- A servo's lead leaves through its plastic end wall and gets tugged whenever the arm swings. This part protects the lead there and holds it.
- Lead: three cores of 1.5 mm side by side, centred 3.5 mm below the case's seam (the datum).
- Wall: 2.5 mm thick at the opening, both faces leaning into the case by 0.6 degrees away from the seam. The notch is open at the seam, 7.5 mm wide there and 5.8 mm deep, sides closing in by 3 degrees, lower corners rounded at 1 mm.
- A metal case wall, 1.5 mm thick, comes down on the seam and closes the notch.
- Traces of gear grease, indoors; 20,000 a year.

The lead needs a soft edge and a grip, and closing the case can supply the force for both. The grommet is moulded in NBR, which stands up to grease.

Its neck fills the notch, with the same 3 degree slope, so it wedges home when pushed in. Flanges 1.2 mm thick overlap the wall by 0.8 mm inside and out, at the sides and below. They take the tug in either direction.

The slot is 4.5 × 1.5 mm, exactly the flat lead, and the lead is threaded before its ends are soldered. On top, a bead stands 0.8 mm above the seam over the width of the metal wall. When the case closes, the wall presses the bead flat, and the rubber squeezes the lead. No separate clamp or knot is needed.

The part in FreeCAD (millimetres):

```python
"""Grommet. Its origin lies on the case's end face, 10.5 below the seam; X points out of the case, Z toward the metal wall."""

import math
import FreeCAD as App
import Part
from FreeCAD import Vector

NOSE = 13  # length of the cutter for the lead's slot
REAR_SEAM = 10.5
DRAFT = 0.6
WALL = 1.5
LEDGE = 1
CORE_D, LEAD_Z = 1.5, 7
GROMMET_W, GROMMET_Z, GROMMET_FLANGE, GROMMET_TAPER = 7.5, 4.7, 1.2, 3
GROMMET_BEAD = 0.8  # the metal wall presses it flat, which clamps the lead


def drafted(height):
    return height * math.tan(math.radians(DRAFT))


def grommet_outline(grow=0):
    """The grommet's neck seen along the lead, on the plane YZ; the plastic wall's notch has the same slope."""
    taper = math.radians(GROMMET_TAPER)
    top = GROMMET_W / 2 + grow
    low = GROMMET_Z - grow
    foot = top - (REAR_SEAM - low) * math.tan(taper)

    # rounded lower corners
    radius = 1 + grow
    middle = (math.pi / 2 + taper) / 2
    setback = radius / math.tan(middle)
    y1, z1 = foot - setback, low
    y2 = y1 + radius * math.cos(middle)
    z2 = low + radius - radius * math.sin(middle)
    y3 = foot + setback * math.sin(taper)
    z3 = low + setback * math.cos(taper)

    edges = [
        Part.LineSegment(Vector(0, -y1, z1), Vector(0, y1, z1)),
        Part.Arc(Vector(0, y1, z1), Vector(0, y2, z2), Vector(0, y3, z3)),
        Part.LineSegment(Vector(0, y3, z3), Vector(0, top, REAR_SEAM)),
        Part.LineSegment(Vector(0, top, REAR_SEAM), Vector(0, -top, REAR_SEAM)),
        Part.LineSegment(Vector(0, -top, REAR_SEAM), Vector(0, -y3, z3)),
        Part.Arc(Vector(0, -y3, z3), Vector(0, -y2, z2), Vector(0, -y1, z1)),
    ]
    return Part.Face(Part.Wire([e.toShape() for e in edges]))


def grommet_bore():
    x = -NOSE / 2
    r = CORE_D / 2
    y = 3 * CORE_D / 2 - r
    low, high = LEAD_Z - r, LEAD_Z + r
    edges = [
        Part.LineSegment(Vector(x, -y, low), Vector(x, y, low)),
        Part.Arc(Vector(x, y, low), Vector(x, y + r, LEAD_Z), Vector(x, y, high)),
        Part.LineSegment(Vector(x, y, high), Vector(x, -y, high)),
        Part.Arc(Vector(x, -y, high), Vector(x, -y - r, LEAD_Z), Vector(x, -y, low)),
    ]
    return Part.Face(Part.Wire([e.toShape() for e in edges])).extrude(Vector(NOSE, 0, 0))


neck = WALL + LEDGE + drafted(REAR_SEAM)
grommet = grommet_outline().extrude(Vector(-neck, 0, 0))
front_flange = grommet_outline(0.8).extrude(Vector(GROMMET_FLANGE, 0, 0))
rear_flange = grommet_outline(0.8).translated(Vector(-neck, 0, 0)).extrude(Vector(-GROMMET_FLANGE, 0, 0))
bead = Part.makeBox(WALL, GROMMET_W, GROMMET_BEAD, Vector(-WALL, -GROMMET_W / 2, REAR_SEAM))
grommet = grommet.multiFuse([front_flange, rear_flange, bead]).removeSplitter()
grommet = grommet.cut(grommet_bore())

result = grommet
Part.show(result)
```
